- Keeps the lowest cassette in its holder while a carousel turns at up to 240 deg/s, and lets it out when a feed pushes it.
- Datum: the holder's centre line and the level of the lips that the stack stands on; x across, z up, seen on the holder's front.
- Cassette: 2.5 g, 40 wide, 6.2 high, 61 mm from the carousel's axis.
- Holder front: two flanges, either side of a slot from x -10 to 10. The outlet below them is open up to z 7. One M3 thread at x 15, z 14, with room for a small pan head.
- The feed's blade follows the cassette out, from x -10 to 10, with its top at z 3. Nothing may snag beside it.
- The feed can spare about 0.5 N here.
- One for each fitted station; machines are sold with one, so 200 a year.

The holding force is tiny: 2.5 g at 61 mm and 240 deg/s pulls outward with 0.003 N. What matters is that the tab gives way softly thousands of times, so it is a flap of 1 mm silicone sheet, cut flat with no forming. I expect it to yield at about 0.2 N, to be tested.

One 3.4 mm hole takes the M3 screw on the right flange. From there the tongue leans toward the middle, and its tip hangs between x 3 and 10, inside the blade's width. Higher up it is wider, and reaches x 12 at the cassette's upper edge. But the blade's top passes 1.5 mm below the tip, so the flap can't hook round an end of the blade.

Its tip ends at z 4.5, 1.7 mm below the cassette's upper edge. That is enough to catch the cassette.

The tongue is 7 mm wide at the tip, and all corners are rounded by 1 to 3 mm, so that tears don't start there.

The part in build123d (millimetres):

```python
"""Outlet tab. A soft flap that keeps the lowest cassette in the holder while the magazine turns, and should yield to the feed at about 0.2 N.
Its tongue leans to the middle, so that its tip drags within the width of the feed's blade.
The origin is the middle of the screw hole, on the holder's front; y points up and z out of the holder."""

from build123d import *

TAB_T = 1
TAB_OUTLINE = [(4.5, 4.5), (-4, 4.5), (-12, -4), (-12, -9.5), (-5, -9.5), (4.5, -2)]  # about its screw
CLEAR = {2: 2.4, 3: 3.4, 4: 4.5, 5: 5.5}


def outline(points, radii=()):
    """A polygon whose corners are rounded by the radii, one for each point."""
    with BuildSketch() as shape:
        Polygon(*points, align=None)
        for point, r in zip(points, radii):
            if r:
                fillet(shape.vertices().sort_by_distance((*point, 0))[0], r)
    return shape.sketch if shape.sketch.faces()[0].normal_at().Z > 0 else Sketch([-shape.sketch.face()])


with BuildPart() as tab:
    with BuildSketch():
        add(outline(TAB_OUTLINE, [3, 3, 3, 1, 1, 3]))
        Circle(CLEAR[3] / 2, mode=Mode.SUBTRACT)
    extrude(amount=TAB_T)

result = tab.part
```
